We need the rigid back-of-hand piece of an orthosis whose elastic cords open the fingers: 100 a year, each for one measured hand. Datum: x toward the elbow, y toward the little finger.

The skin's radius is about 55 mm at x 19.5 and 28 mm at x 95.5. Straps 1.5 mm thick close round both places: 20 mm wide at the palm, turned -17 degrees, and 30 mm wide at the forearm, turned 9.

Flat 5.5 mm cords come over knuckles at (-12, -28), (-9, -6), (-3, 14) and (2, 33) to a clip-on lock on y 0, pulling 60 N. A thumb lock on the forearm's thumb side takes 15 N. Both need several positions. Their sockets fit a 5 mm post, 4.3 high, with a 3.6 mm wide lip reaching 2.2 toward the elbow, underside at 2.4, and side notches 0.6 deep.

The wrist strains with 5 N m. Expect sweat and daily washing.

The wrist sets the section. 5 N m between straps 76 mm apart is 66 N at the palm, so the plate grows from 3.5 mm at the knuckles to 6.5 mm at the wrist, where two bars cross. Its skin side is one smooth face.

It is PA12, printed in nylon powder with the skin side down. Every hand differs, so a mould would not pay, and the curved plate, hoops and hooked posts need no supports.

Five posts stand on the midline and three on the thumb's side, 13.5 mm apart, to give the locks their positions. Their lips point toward the elbow, so the cords' pull hooks the locks on.

Four hoops keep the cords over their knuckles. Each is open 9.4 mm wide at the foot and 2.8 mm high, with mouths rounded at 1 mm so that the braid meets no edge. The strap slots are 3 mm longer than the webbing is wide, and 3 mm across. Apart from the slots, edges toward the skin are rounded at 0.7 mm.

The model, in build123d:

```python
"""Frame. Knuckle bridge, spine, two arms, wrist stem and thumb rack in one curved plate.
It holds the wrist near neutral: 5 N m, which is 66 N on the palm strap, stresses it to about 40 MPa, and the cords' 60 N to 11 at most.
It is not for leaning the body's weight on."""

from math import asin, cos, radians, sin, tan
from typing import NamedTuple
from build123d import *
from build123d import SkipClean

CROWN_FLAT = 6
EDGE = 0.35                             # a hoop's sides stand upright to this height, then slope inward


class Cuff(NamedTuple):
    """A stretch of the frame that is curved like a cylinder, with the strap that closes it."""
    centre: tuple                       # on the crest, in the middle of the strap
    heading: float
    radius: float
    webbing: float                      # width of the strap
    slots: tuple                        # from the crest: little finger's side, thumb's side
    sides: tuple                        # the loop's two round sides: centre from the crest, and radius
    depth: float                        # from the crest down to the loop's flat underside
    thick: float                        # of the frame's bars that the strap wraps
    sewn_to: float                      # angle round the first side at which the sewn end stops
    draw_in: float                      # loop tape beyond the hook patch; it takes half of this off the girth


FRAME_THICK, FRAME_CORNER, FRAME_EDGE = 3.5, 3, 0.7
WRIST_THICK = 6.5                       # the whole plate thickens toward the wrist, and its skin side is one smooth face
SPINE_SWELL, SIDE_SWELL = (0, 75), (20, 75)         # between these x it does so on the crest, and at both sides
SIDES_FROM = 40                         # degrees from the crest
PALM = Cuff((19.5, -2), heading=-17, radius=58, webbing=20, slots=(30.3, -38), sides=((23.5, 12.5), (-30.5, 10)), depth=45,
            thick=FRAME_THICK, sewn_to=-45, draw_in=18)
WRIST = Cuff((95.5, 1.5), heading=9, radius=34, webbing=30, slots=(2.5, -25), sides=((6, 23.5), (-14.5, 17)), depth=57,
             thick=WRIST_THICK, sewn_to=38, draw_in=30)
CREST_BLEND, RADIUS_BLEND = (26, 54), (34, 76)      # between these x the frame passes from one curve to the other
FRAME_RIM = 1.5                         # the outline's upper edge, over which cords and straps run
SPINE = 7.5
ULNAR_EDGE = [(13.5, 36.5), (45.5, 28.5), (60.5, 4), (73, 4), (77, 7), (112, 12), (121, 1)]
RACK_EDGE = [(120, -23), (82, -30)]     # the thumb's rack runs on into the radial arm, so that two bars cross the wrist
RADIAL_EDGE = [(61, -36.5), (17, -46.5), (-9, -37)]
BRIDGE_FRONT = [(-8.5, -13), (-5, 7), (3, 23)]
ULNAR_WINDOW = [(4, SPINE / 2), (8, 13), (16.5, 26.5), (39.5, 20), (51, SPINE / 2)]
RADIAL_WINDOW = [(3, -SPINE / 2), (54, -SPINE / 2), (58, -28), (21.5, -38), (0.5, -28.5)]
WRIST_WINDOW = [(106, -1.6), (83, -4.6), (66, -4.6), (67.5, -22.5), (81, -19.5)]
CORNERS = {**dict.fromkeys([RACK_EDGE[1], RADIAL_EDGE[0], ULNAR_WINDOW[1], WRIST_WINDOW[1]], 30), WRIST_WINDOW[0]: 1.5}
SLOT = 3
SLOT_PLAY = 3
GUIDES = {"index": (-3, -24.5, -3), "middle": (-1, -6, 10), "ring": (3.5, 12.5, 25), "little": (11, 26, 32)}    # x, y, turn
GUIDE_LENGTH, GUIDE_HIGH, GUIDE_FOOT, GUIDE_ROOT = 5.5, 4.6, 14, 1
GUIDE_WAY, GUIDE_WAY_TOP, GUIDE_WAY_HIGH, GUIDE_MOUTH = 9.4, 5, 2.8, 1
PEG, PEG_HIGH, PEG_PITCH, PEG_TOP, PEG_ROOT = 5, 4.3, 13.5, 0.8, 0.4
LIP, LIP_WIDTH, LIP_UNDER, LIP_LEAD = 2.2, 3.6, 2.4, 0.7    # a peg's lip points toward the elbow
NOTCH, NOTCH_DEEP = 2, 0.6                              # in each side of a peg, for the lock's clicks
SPINE_PEG = 12
SPINE_PEGS = 5
RACK_PEG = (90.5, -19)
RACK_HEADING = 33
RACK_PEGS = 3
LOCK_LIFT = 0.15
STANDING = (Align.CENTER, Align.CENTER, Align.MIN)


def rounded(corners):
    """A polygon from (x, y, radius) corners."""
    with BuildSketch() as shape:
        Polygon(*[corner[:2] for corner in corners], align=None)
        for x, y, radius in corners:
            if radius:
                fillet(shape.vertices().sort_by_distance((x, y, 0))[0], radius)
    return shape.sketch


def symmetric(corners):
    """A polygon from the corners of its right half, listed upward."""
    return rounded(corners + [(-x, y, radius) for x, y, radius in reversed(corners)])


def ease(value, start, end):
    """A smooth step from 0 at start to 1 at end."""
    t = min(max((value - start) / (end - start), 0), 1)
    return t * t * (3 - 2 * t)


def curve_at(x):
    """Crest, radius and sideways stretch of the frame's section at x."""
    steps = [ease(x, *blend) for blend in (CREST_BLEND, RADIUS_BLEND, RADIUS_BLEND)]
    ends = [(c.centre[1] + (x - c.centre[0]) * tan(radians(c.heading)), c.radius, 1 / cos(radians(c.heading))) for c in (PALM, WRIST)]
    return [a + (b - a) * t for a, b, t in zip(*ends, steps)]


def thickness_at(x, angle):
    """The frame's thickness at x, at an angle from its crest."""
    spine, side = ease(x, *SPINE_SWELL), ease(x, *SIDE_SWELL)
    return FRAME_THICK + (WRIST_THICK - FRAME_THICK) * (spine + (side - spine) * ease(abs(angle), 0, SIDES_FROM))


def on_frame(x, y):
    crest, radius, stretch = curve_at(x)
    return Vector(x, y, radius * (cos(asin((y - crest) / stretch / radius)) - 1))


def seat(x, y, heading=0):
    """The plane that lies on the frame's top at x, y."""
    dx, dy = cos(radians(heading)), sin(radians(heading))
    along = on_frame(x + dx, y + dy) - on_frame(x - dx, y - dy)
    across = on_frame(x - dy, y + dx) - on_frame(x + dy, y - dx)
    return Plane(on_frame(x, y), x_dir=along, z_dir=along.cross(across))


def cuff_plane(cuff):
    """The middle plane of a strap: x across from the crest, y up."""
    across = Vector(0, 1, 0).rotate(Axis.Z, cuff.heading)
    return Plane((*cuff.centre, 0), x_dir=across, z_dir=across.cross(Vector(0, 0, 1)))


def peg_seats(first, heading, count):
    dx, dy = PEG_PITCH * cos(radians(heading)), PEG_PITCH * sin(radians(heading))
    return [seat(first[0] + k * dx, first[1] + k * dy, heading) for k in range(count)]


SPINE_SEATS, RACK_SEATS = peg_seats((SPINE_PEG, 0), 0, SPINE_PEGS), peg_seats(RACK_PEG, RACK_HEADING, RACK_PEGS)
GUIDE_SEATS = {name: seat(x, y, -turn) for name, (x, y, turn) in GUIDES.items()}


def peg():
    """The cords' pull draws a lock's ledge under its lip, so that the lock can neither tip nor lift; its notches keep the lock there."""
    reach = PEG / 2 + LIP - LIP_WIDTH / 2
    with BuildPart() as post:
        with BuildSketch(Plane.XY.offset(LIP_UNDER)) as head:
            Circle(PEG / 2)
            with Locations((reach / 2, 0)):
                SlotCenterToCenter(reach, LIP_WIDTH)
            fillet(head.vertices().filter_by_position(Axis.X, 0, PEG / 2), PEG_TOP)
        extrude(amount=PEG_HIGH - LIP_UNDER)
        fillet(post.faces().sort_by(Axis.Z)[-1].edges(), PEG_TOP)
        chamfer(post.faces().sort_by(Axis.Z)[0].edges(), LIP_LEAD)
        Cylinder(PEG / 2, LIP_UNDER + LIP_LEAD, align=STANDING)
        Cone(PEG / 2 + 2 * PEG_ROOT, PEG / 2, 2 * PEG_ROOT)
        with BuildSketch(Plane.XY.offset(PEG_ROOT + LOCK_LIFT)):
            with GridLocations(0, PEG + NOTCH - 2 * NOTCH_DEEP, 1, 2):
                Circle(NOTCH / 2)
        extrude(amount=PEG_HIGH, mode=Mode.SUBTRACT)
    return post.part


def guide():
    """The hoop that keeps a cord over its knuckle, rounded at both mouths."""
    with BuildPart() as hoop:
        with BuildSketch(Plane.YZ):
            add(symmetric([(GUIDE_FOOT / 2, -2 * GUIDE_ROOT, 0), (GUIDE_FOOT / 2, EDGE, 0), (CROWN_FLAT / 2, GUIDE_HIGH, 0)]))
            add(symmetric([(GUIDE_WAY / 2, -2 * GUIDE_ROOT, 0), (GUIDE_WAY / 2, EDGE, GUIDE_MOUTH),
                           (GUIDE_WAY_TOP / 2, GUIDE_WAY_HIGH, GUIDE_MOUTH)]), mode=Mode.SUBTRACT)
        extrude(amount=GUIDE_LENGTH / 2, both=True)
        mouths = [edge for end in hoop.faces().filter_by(Plane.YZ) for edge in end.edges()]
        fillet([edge for edge in mouths if abs(edge.center().Y) < GUIDE_WAY / 2 + EDGE / 2 and edge.center().Z < GUIDE_WAY_HIGH + EDGE / 2], GUIDE_MOUTH)
    return hoop.part


def arcs(depth):
    """Sections from the knuckles to the forearm, at depth(x, angle) under the frame's top."""
    sections = []
    for x in range(-14, 131, 12):
        crest, radius, stretch = curve_at(x)
        rays = [(radius - depth(x, angle), radians(angle)) for angle in range(72, -73, -12)]
        arc = [(x, crest + stretch * r * sin(a), r * cos(a) - radius) for r, a in rays]
        sections.append(Edge.make_spline(arc, parameters=list(range(len(arc)))))
    return sections


def back_of_hand():
    """The surface in which the frame's top lies."""
    return Shell.make_loft([Wire([arc]) for arc in arcs(lambda x, angle: 0)]).face()


def wearer():
    """The hand and forearm under the frame. Every bar lies on this one surface, and nothing stands proud of it."""
    return Solid.make_loft([Wire([arc, Edge.make_line(arc @ 1, arc @ 0)]) for arc in arcs(thickness_at)])


def frame_plan():
    windows = [rounded([(*corner, CORNERS.get(corner, FRAME_CORNER)) for corner in window]) for window in (ULNAR_WINDOW, RADIAL_WINDOW, WRIST_WINDOW)]
    with BuildSketch() as plan:
        with BuildLine():
            Polyline(*ULNAR_EDGE, *RACK_EDGE, *RADIAL_EDGE)
            Spline(RADIAL_EDGE[-1], *BRIDGE_FRONT, ULNAR_EDGE[0])
        make_face()
        for corner in (*ULNAR_EDGE, *RACK_EDGE, *RADIAL_EDGE):
            fillet(plan.vertices().sort_by_distance((*corner, 0))[0], CORNERS.get(corner, FRAME_CORNER))
        add(windows, mode=Mode.SUBTRACT)
    return plan.sketch


surface, prism = back_of_hand(), extrude(frame_plan(), PALM.radius, both=True)
with SkipClean():
    top = (surface & prism).face()
post, hoop, skin = peg(), guide(), wearer()
with BuildPart() as frame:
    thicken(top, -WRIST_THICK - FRAME_RIM, normal_override=(0, 0, 1))
    fillet(frame.faces().sort_by(SortBy.AREA)[-1].outer_wire().edges(), FRAME_RIM)
    add(skin, mode=Mode.SUBTRACT)
    under, upper = frame.faces().sort_by(SortBy.AREA)[-2:].sort_by(Axis.Z)
    fillet([*under.edges(), *[edge for window in upper.inner_wires() for edge in window.edges()]], FRAME_EDGE)
    for cuff in (PALM, WRIST):
        middles = [cuff_plane(cuff).from_local_coords((across, 0, 0)) for across in cuff.slots]
        with BuildSketch(*[seat(middle.X, middle.Y, cuff.heading) for middle in middles]):
            SlotOverall(cuff.webbing + SLOT_PLAY, SLOT)
        extrude(amount=cuff.thick + FRAME_THICK, both=True, mode=Mode.SUBTRACT)
    with Locations(*GUIDE_SEATS.values()):
        add(hoop)
    with Locations(*SPINE_SEATS, *RACK_SEATS):
        add(post)

result = frame.part
```
